Each side of a weeding robot carries a battery box that opens outward. Please design its door: 60 a year, IP54, mud and rain, opened with a hex key to change a pack.

Datum: middle of the lower edge of the box's outline, z up.
- The box's outline is six-sided: corners at x = ±217, z = 0; x = ±367, z = 119; x = ±367, z = 371.
- Its lip is 28 mm wide and carries a loop of 3 mm closed-cell foam tape, which seals when squeezed to 2 mm.
- M5 rivet nuts in the lip, heads 2 mm high: x = 0, z = 16 and 355; x = ±231, z = 31.5; x = ±351, z = 156.7; x = ±315, z = 355.
- Battery handles end 13 mm behind the plane of the door's outer face.

The door carries no load but the tape's push.

The tape seals only if the door stays flat between its screws, and the longest gap, along the top edge, is 315 mm. Stiffness therefore sets the thickness.

I use a plain 4 mm plate of aluminium 5052. It is eight times as stiff as the same sheet at 2 mm and weighs about 2.7 kg. A thinner door with folded edges could be as stiff, but would need five or six bends and welded corners; at 60 a year a flat laser-cut blank costs less.

The outline follows the box exactly, with corners rounded to 3 mm. Eight 5.5 mm holes match the rivet nuts, whose heads stop the door when the tape is down to 2 mm, so nobody can overtighten it.

The plate is the same from both faces and to left and right, so one door fits either side of the robot. Behind it the battery's handles keep 9 mm of air.

CAD program (build123d, mm):

```python
"""Box door. Here y runs across the door (the brief's x), z is measured from the ground, with the brief's datum at z = 554,
and the inner face is x = 0."""

import math
from build123d import *

LIP_SCREW = 16
CLEAR = {3: 3.4, 4: 4.5, 5: 5.5, 6: 6.6, 8: 9, 10: 11, 12: 13.5}
BOX_Z = (554, 673, 925)
BOX_Y = (217, 367)
DOOR_T = 4  # stiff enough to squeeze its gasket between the screws
UP = (0, 0, 1)
OUT = (1, 0, 0)
AHEAD = (0, 1, 0)


def spot(x, y, z, way=UP, x_way=None):
    """A place whose z axis points along way."""
    return Plane((x, y, z), x_way or (OUT if abs(way[0]) < 0.5 else AHEAD), way).location


def mirrored(half):
    """An outline from its half, mirrored in the first coordinate."""
    return half + [(-a, b) for a, b in reversed(half)]


def outline(points, plane=Plane.XY, radius=0):
    with BuildSketch(plane) as sketch:
        with BuildLine():
            Polyline(*points, close=True)
        make_face()
        if radius:
            fillet(sketch.vertices(), radius)
    return sketch.sketch


def holes(d, points, way=UP, length=40):
    """Holes along way, each centred on its point."""
    with Locations(*[spot(*(*p, 0)[:3], way) for p in points]):
        Cylinder(d / 2, length, mode=Mode.SUBTRACT)


def shifted(points, by):
    """A counter-clockwise outline with each edge moved inward by its own distance."""
    points, out = [Vector(*p) for p in points], []
    for k, p in enumerate(points):
        a, b = (p - points[k - 1]).normalized(), (points[(k + 1) % len(points)] - p).normalized()
        q = p + (b * by[k - 1] - a * by[k]) / a.cross(b).Z
        out.append((q.X, q.Y))
    return out


def inset(points, by):
    turn = sum(a[0] * b[1] - a[1] * b[0] for a, b in zip(points, points[1:] + points[:1]))
    return shifted(points, [math.copysign(1, turn) * by] * len(points))


BOX = mirrored([(BOX_Y[0], BOX_Z[0]), (BOX_Y[1], BOX_Z[1]), (BOX_Y[1], BOX_Z[2])])


def door_screws():
    low, knee, top = (Vector(*p) for p in inset(BOX, LIP_SCREW)[:3])
    half = [tuple(p)[:2] for p in (low + (knee - low).normalized() * 25, knee + Vector(0, 30), top - Vector(36, 0))]
    return mirrored(half) + [(0, top.Y), (0, low.Y)]


with BuildPart() as part:
    extrude(outline(BOX, Plane.YZ, 3), DOOR_T)
    holes(CLEAR[5], [(0, *p) for p in door_screws()], OUT)

result = part.part
```
